At the end of each arm a pod holds a rotor's motor. A separate cap closes over its inboard part. Take the centre of the arm tube's outer end as zero, with x outward.

- **Tube:** 16 mm outside, 14 mm bore, with a 4 mm hole underneath at x = -8.
- **Motor:** axis at x = 34.5, foot 5 mm below the tube's axis, can 27.6 mm across. Its four M3 threads face down, in pairs 16 and 19 mm apart, at 45° to the arm.
- **Cap:** meets the pod at the tube's axis with a 0.3 mm gap. Its M3 screws come down at x = -20.8 and 2.7, 11.6 mm to each side.
- **Speed controller:** 5.5 x 26 x 14 mm, upright from x = 7.5. It needs the propeller's wash for cooling.
- **Tip light:** its lens fills the outer end from x = 50.5 and shows a strip 6 mm wide, from 8 mm below the axis to 13 above.

Thrust is 10 N upward. 4,000 a year, used outdoors.

Thrust, clamping and motor heat all meet here, so I mould the pod in PA6-GF30, floor down, with one side core for the light's slot. Walls are 2 mm.

The tube lies on cross ribs, because a solid bed would sink as it cools. Over the 23 mm between the first and last rib, thrust loads the last one with at most 10 x 61.5 / 23 = 27 N. A 3.9 mm peg enters the tube's hole, so the motor stays upright even if the clamp slackens. The cap's screws go into brass inserts.

The motor stands in a well on a 3 mm floor. Its screw heads lie in a 2 mm recess below. Wash passes down the well, through an arch 15 mm wide, over the controller and out of the floor. Mould steel reaches the arch from below, which saves a second side core. A groove in the floor keeps the light's lead away from the turning can.

CAD program (build123d, mm):

```python
"""Pod. x runs outward from the aircraft's centre, so that the arm tube's outer end lies at x = 203; z = 0 is the tube's axis."""

import functools
import math
from build123d import *

GLUE = 0.1  # bond line
WALL, RIB, BOSS_D = 2.0, 1.6, 8.2
DRAFT, LEAST_DRAFT, SHUT_OFF = 1.0, 0.6, 3.0  # degrees; the last where a mould's steel shuts on steel
FAR = 400.0  # reach of a cut through everything
OVER = Rot(180, 0, 0)


def both(half):
    return -half, half


CLEAR_HOLES = {2: 2.4, 2.5: 2.9, 3: 3.4}
INSERT_DEPTH = 5.2
MOTOR_U = 237.5
ARM_HALF, ARM_FLAT, RIDGE_RADIUS, RIDGE_BLEND, ARM_CHAMFER = 18.5, 6.5, 10.3, 22.0, 0.8
TUBE_D = 16.0
TUBE_BORE = 14.0
TUBE_TO = 203.0
CLAMP_GAP = 0.3
TUBE_PEG = 4.0
TUBE_PEG_IN = 8.0
POD_FROM, POD_TO, POD_BOTTOM, POD_TOP, POD_FLOOR = 169.0, 262.0, -10.0, 15.0, -5.0
RAMP_FROM = 204.5
RAMP_TO = 219.0
CAP_END = 219.8
WELL_FROM = 221.7
WELL_HALF = 16.3
POD_SCREWS = [(u, v) for u in (182.2, 205.7) for v in (-11.6, 11.6)]
TIP_SLOT, TIP_FLOOR, TIP_CORNER, WELL_WINDOW = (6.0, 21.0), -8.0, 2.2, 15.0
ESC_U, ESC_SIZE = 210.5, (5.5, 26.0, 14.0)
POD_VENT, POD_RIBS, FOOT_RECESS = ((206.5, 209.5), both(6.0)), (176.0, POD_SCREWS[0][0], 189.0, 199.0), (218.0, 252.0)
TIP_LEAD_WAY, TIP_LEAD_GROOVE = [(ESC_U + ESC_SIZE[0], 5.8), (224.0, 5.8), (228.0, 11.6), (246.0, 11.6), (252.0, 3.5)], (2.2, 1.6)
MOTOR_HOLES = [Rot(0, 0, 45) * Pos(x, y) for x, y in ((8, 0), (0, 9.5), (-8, 0), (0, -9.5))]  # 16 and 19 mm motor pattern
MOTOR_GRIP = 3.0


def span(x, y, z):
    """A block between the given pairs of coordinates."""
    (x0, x1), (y0, y1), (z0, z1) = sorted(x), sorted(y), sorted(z)
    return Solid.make_box(x1 - x0, y1 - y0, z1 - z0, Plane(origin=(x0, y0, z0)))


def beyond(x=None, y=None, z=None):
    """A block that is bounded only along the named axes."""
    return span(x or both(FAR), y or both(FAR), z or both(FAR))


def turned(profile):
    """A body of revolution about z from (radius, z) corners."""
    with BuildPart() as part:
        with BuildSketch(Plane.XZ):
            with BuildLine():
                Polyline(*profile, close=True)
            make_face()
        revolve(axis=Axis.Z)
    return part.part


def outline(corners):
    """A face from (x, y, corner radius) points."""
    with BuildSketch() as sketch:
        with BuildLine():
            Polyline(*[c[:2] for c in corners], close=True)
        make_face()
        for x, y, radius in corners:
            if radius:
                fillet(sketch.vertices().sort_by_distance((x, y, 0))[0], radius)
    face = sketch.face()
    return face if face.normal_at().Z > 0 else -face


def prism(plane, corners, start, end):
    """A flat figure on a plane, drawn out between two distances along the plane's normal."""
    figure = outline([(*c, 0)[:3] for c in corners])
    return Solid.extrude(plane.offset(start) * figure, plane.z_dir * (end - start))


def lean(height, draft=DRAFT):
    """How far a drafted wall leans over that height."""
    return abs(height) * math.tan(math.radians(draft))


def drafted(solid, neutral, draft):
    """Leans the faces that lie along the neutral plane's normal: the solid narrows that way, or widens if the draft is negative."""
    return solid.draft([face for face in solid.faces() if abs(face.normal_at().dot(neutral.z_dir)) < 0.3], neutral, draft)


def tapered(plane, corners, start, end, draft=DRAFT):
    """A prism with draft, which has the figure's size at start."""
    return drafted(prism(plane, corners, start, end), Plane(plane.offset(start).origin, z_dir=plane.z_dir * (end - start)), draft)


def two_ways(corners, half, draft=DRAFT, plane=Plane.XY):
    """A figure that is full size on the parting plane, and drafted to both sides of it."""
    return tapered(plane, corners, 0, half, draft) + tapered(plane, corners, 0, -half, draft)


def oblong(x, y, radius=0.0):
    (x0, x1), (y0, y1) = sorted(x), sorted(y)
    return [(x0, y0, radius), (x1, y0, radius), (x1, y1, radius), (x0, y1, radius)]


def around(middle, size):
    return middle - size / 2, middle + size / 2


def pad(x, y, z, radius=0.0, draft=DRAFT):
    """A drafted block, rib or pocket, full size at the first z."""
    return tapered(Plane.XY, oblong(x, y, radius), *z, draft)


def boss(x, y, z, diameter, draft=DRAFT):
    """A drafted round boss or core pin, full size at the first z."""
    rise = z[1] - z[0]
    return Solid.make_cone(diameter / 2, diameter / 2 - math.copysign(lean(rise, abs(draft)), draft), abs(rise), Plane((x, y, z[0]), z_dir=(0, 0, rise)))


def rod(start, end, diameter):
    way = Vector(end) - Vector(start)
    return Solid.make_cylinder(diameter / 2, way.length, Plane(origin=start, z_dir=way))


def slot_between(start, end, width):
    with BuildSketch() as slot:
        SlotCenterPoint(tuple((a + b) / 2 for a, b in zip(start, end)), end, width)
    return slot.face()


@functools.cache
def insert_hole(size, cored=0.0):
    """The seat of a heat-set insert under z = 0, with a lead-in and room for the screw's tip; a slimmer pin cores a tall boss further down."""
    r, pin = (size + 1) / 2, size / 2 + GLUE
    floor = [(pin, -INSERT_DEPTH), (pin - lean(cored - INSERT_DEPTH), -cored), (0, -cored)] if cored else [(0, -INSERT_DEPTH)]
    return turned([(0, 0.5), (r + 0.3, 0.5), (r + 0.3, 0), (r, -0.3), (r, -INSERT_DEPTH), *floor])


@functools.cache
def arm_section(inset=0.0):
    """The section of the pod's cap: a flat bar with a ridge over the tube on each face. The plan trims its sides."""
    ridge, flat, blend, side = RIDGE_RADIUS - inset, ARM_FLAT - inset, RIDGE_BLEND + inset, ARM_HALF + 1
    foot, share = math.sqrt((ridge + blend) ** 2 - (flat + blend) ** 2), ridge / (ridge + blend)
    v, w = foot * share, (flat + blend) * share
    with BuildSketch() as section:
        with BuildLine():
            for s in (1, -1):
                Line((s * side, -s * flat), (s * side, s * flat))
                Line((s * side, s * flat), (s * foot, s * flat))
                RadiusArc((s * foot, s * flat), (s * v, s * w), blend)
                ThreePointArc((s * v, s * w), (0, s * ridge), (-s * v, s * w))
                RadiusArc((-s * v, s * w), (-s * foot, s * flat), blend)
                Line((-s * foot, s * flat), (-s * side, s * flat))
        make_face()
    return section.face()


def arm_bar(start, end, inset=0.0):
    return Solid.extrude(Plane.YZ.offset(start) * arm_section(inset), (end - start, 0, 0))


@functools.cache
def arm_plan(start, end, inset=0.0):
    """A bar of the arm's width with round ends, drafted both ways from the seam."""
    with BuildPart() as bar:
        with BuildSketch():
            with Locations(((start + end) / 2, 0)):
                SlotOverall(end - start - 2 * inset, 2 * (ARM_HALF - inset))
        extrude(amount=30, both=True, taper=DRAFT)
    return bar.part


def rim_edges(part, start, end):
    """The edges where the top and bottom faces meet the sides of such a bar."""
    def on_side(p):
        return abs(p.Z) > 1 and abs(math.hypot(p.X - min(max(p.X, start + ARM_HALF), end - ARM_HALF), p.Y) + lean(p.Z) - ARM_HALF) < 0.01
    return [e for e in part.edges() if on_side(e.position_at(0.4)) and abs(e.tangent_at(0.5).Z) < 0.9]


def cross_rib(u, thick=RIB):
    """A rib across an arm, thinnest at the seam."""
    return two_ways(oblong(around(u, thick), both(ARM_HALF + 2)), 18, -LEAST_DRAFT)


def screw_boss(u, v):
    """A boss through pod and cap, tied to the side wall."""
    with BuildPart() as post:
        add([boss(u, v, (0, z), BOSS_D, -DRAFT) for z in both(18)])
        add(two_ways(oblong(around(u, 2 * RIB), (v, math.copysign(ARM_HALF + 1, v))), 18, -DRAFT))
    return post.part


POD_SCREW_PLACES = [Pos(u, v) for u, v in POD_SCREWS]
BELOW_GAP = Pos(0, 0, -CLAMP_GAP / 2)


def tube_peg(u):
    """It stands in a hole in the tube's underside, keeps the motor upright, and holds the tube even if the clamp slackens."""
    r, foot, tip = (TUBE_PEG - GLUE) / 2, -TUBE_D / 2 - 1, 0.8 - TUBE_BORE / 2
    return Pos(u) * turned([(0, foot), (r, foot), (r, tip - 0.4), (r - 0.4, tip), (0, tip)])


@functools.cache
def pod_skin(inset=0.0):
    """Pod and cap as one; with an inset, the room inside them."""
    top, flat, shift = POD_TOP - inset, ARM_FLAT - inset, inset / 4
    side = [(POD_FROM - 1, POD_BOTTOM + 1.5 * inset), (POD_TO + 1, POD_BOTTOM + 1.5 * inset), (POD_TO + 1, top), (RAMP_TO + shift, top), (RAMP_FROM + shift, flat), (RAMP_FROM + shift, 0), (POD_FROM - 1, 0)]
    with BuildPart() as pod:
        add(prism(Plane.XZ, side, *both(ARM_HALF + 1)))
        add(arm_bar(POD_FROM - 1, RAMP_TO, inset) - beyond(z=(-FAR, -1)))
        add(arm_plan(POD_FROM, POD_TO, inset), mode=Mode.INTERSECT)
        if not inset:
            chamfer([e for e in rim_edges(pod.part, POD_FROM, POD_TO) if e.center().Z > 0], ARM_CHAMFER)
    return pod.part


def short_of_well(gap=0.0, draft=-LEAST_DRAFT):
    """All that lies inboard of the well's wall; the wall's face and the cap's end lean away from each other."""
    end = CAP_END - gap
    return prism(Plane.XZ, [(0, POD_FLOOR), (end, POD_FLOOR), (end, 0), (end - math.copysign(lean(30, abs(draft)), draft), 30), (0, 30)], *both(FAR))


@functools.cache
def pod_whole():
    """Pod and cap as one, cored out between the ribs that carry the tube, and round the speed controller."""
    esc_end = ESC_U + ESC_SIZE[0] + GLUE
    with BuildPart() as hollows:
        add(pod_skin(WALL))
        add(beyond(x=(0, esc_end)) + short_of_well(), mode=Mode.INTERSECT)
        add([cross_rib(u) for u in (*POD_RIBS, TUBE_TO + RIB / 2)], mode=Mode.SUBTRACT)
        add([screw_boss(u, v) for u, v in POD_SCREWS], mode=Mode.SUBTRACT)
        add([pad(around(ESC_U + ESC_SIZE[0] / 2 + 1, RIB), (s * (ESC_SIZE[1] / 2 + 0.3), s * ARM_HALF), (-1, POD_BOTTOM), draft=-DRAFT) for s in (1, -1)], mode=Mode.SUBTRACT)
    with BuildPart() as pod:
        add(pod_skin())
        add(hollows.part, mode=Mode.SUBTRACT)
        add(rod((POD_FROM - 1, 0, 0), (TUBE_TO, 0, 0), TUBE_D), mode=Mode.SUBTRACT)
        add(two_ways(oblong((TUBE_TO - 1, TUBE_TO + 3), both(6.0)), 4), mode=Mode.SUBTRACT)  # for the leads
    return pod.part


def well(inset=0.0):
    """The motor's well, whose wall has its named size at the rim."""
    with BuildPart() as room:
        with BuildSketch(Plane.XY.offset(POD_TOP)):
            with Locations((POD_TO - ARM_HALF, 0)):
                Circle(WELL_HALF - inset)
                Rectangle(POD_TO - ARM_HALF - WELL_FROM - inset, 2 * (WELL_HALF - inset), align=(Align.MAX, Align.CENTER))
        extrude(amount=POD_FLOOR - POD_TOP, taper=DRAFT)
    return room.part


def well_window():
    """The arch in the well's wall. The mould's steel reaches it through the floor, which leaves a vent there."""
    half, (start, end) = WELL_WINDOW / 2, (CAP_END - 0.5, WELL_FROM + 0.8)
    slant = lean(half - POD_BOTTOM + 1, SHUT_OFF)
    with BuildPart() as window:
        add(rod((start - 2, 0, 0), (end + 2, 0, 0), WELL_WINDOW) - beyond(z=(-FAR, 0)))
        add(pad((start - 2, end + 2), both(half), (0, POD_BOTTOM - 1), draft=-SHUT_OFF))
        add(prism(Plane.XZ, [(start, half), (end, half), (end + slant, POD_BOTTOM - 1), (start - slant, POD_BOTTOM - 1)], *both(FAR)) + span((start, end), both(FAR), (0, FAR)), mode=Mode.INTERSECT)
    return window.part


def tip_rib(more, reach=POD_TO + 1):
    """The strip of the tip lens that shows through the pod's wall."""
    half, top = TIP_SLOT[0] / 2 + more, TIP_FLOOR + TIP_SLOT[1] + more
    return prism(Plane.YZ, [(v, w, TIP_CORNER) for v, w in ((-half, TIP_FLOOR), (half, TIP_FLOOR), (half, top), (-half, top))], POD_TO - 4, reach)


MOTOR_PLACE = Pos(MOTOR_U, 0, POD_FLOOR)
MOTOR_SCREW_PLACES = [MOTOR_PLACE * hole * OVER * Pos(0, 0, MOTOR_GRIP) for hole in MOTOR_HOLES]

recess_z = POD_FLOOR - MOTOR_GRIP
with BuildPart() as pod:
    add(pod_whole())
    add(short_of_well() - beyond(z=(-FAR, -CLAMP_GAP / 2)), mode=Mode.SUBTRACT)
    add(tube_peg(TUBE_TO - TUBE_PEG_IN))
    add(well(), mode=Mode.SUBTRACT)
    add(tip_rib(GLUE), mode=Mode.SUBTRACT)
    add(span((POD_TO - 7, POD_TO - 2.6), both(TIP_SLOT[0] / 2 + GLUE), (TIP_FLOOR, POD_FLOOR)), mode=Mode.SUBTRACT)
    # The propeller's wash goes down the well, through its wall, over the speed controller and out of the floor
    add(well_window(), mode=Mode.SUBTRACT)
    add(pad(*POD_VENT, (POD_BOTTOM, POD_FLOOR), 1), mode=Mode.SUBTRACT)
    add(span(FOOT_RECESS, both(FAR), (POD_BOTTOM - 1, recess_z)) & arm_plan(POD_FROM, POD_TO, WALL), mode=Mode.SUBTRACT)  # the motor's screw heads lie in here
    for start, end in zip(TIP_LEAD_WAY[1:], TIP_LEAD_WAY[2:]):  # the motor's base overhangs this groove, which keeps the tip light's lead from the can
        extrude(Plane.XY.offset(POD_FLOOR) * slot_between(start, end, TIP_LEAD_GROOVE[0]), amount=-TIP_LEAD_GROOVE[1], mode=Mode.SUBTRACT)
    add(rod((MOTOR_U, 0, POD_BOTTOM), (MOTOR_U, 0, 0), 7), mode=Mode.SUBTRACT)
    add([place * BELOW_GAP * insert_hole(3, -POD_BOTTOM - WALL) for place in POD_SCREW_PLACES], mode=Mode.SUBTRACT)
    add([place * rod((0, 0, 0), (0, 0, -MOTOR_GRIP), CLEAR_HOLES[3]) for place in MOTOR_SCREW_PLACES], mode=Mode.SUBTRACT)

result = pod.part
```
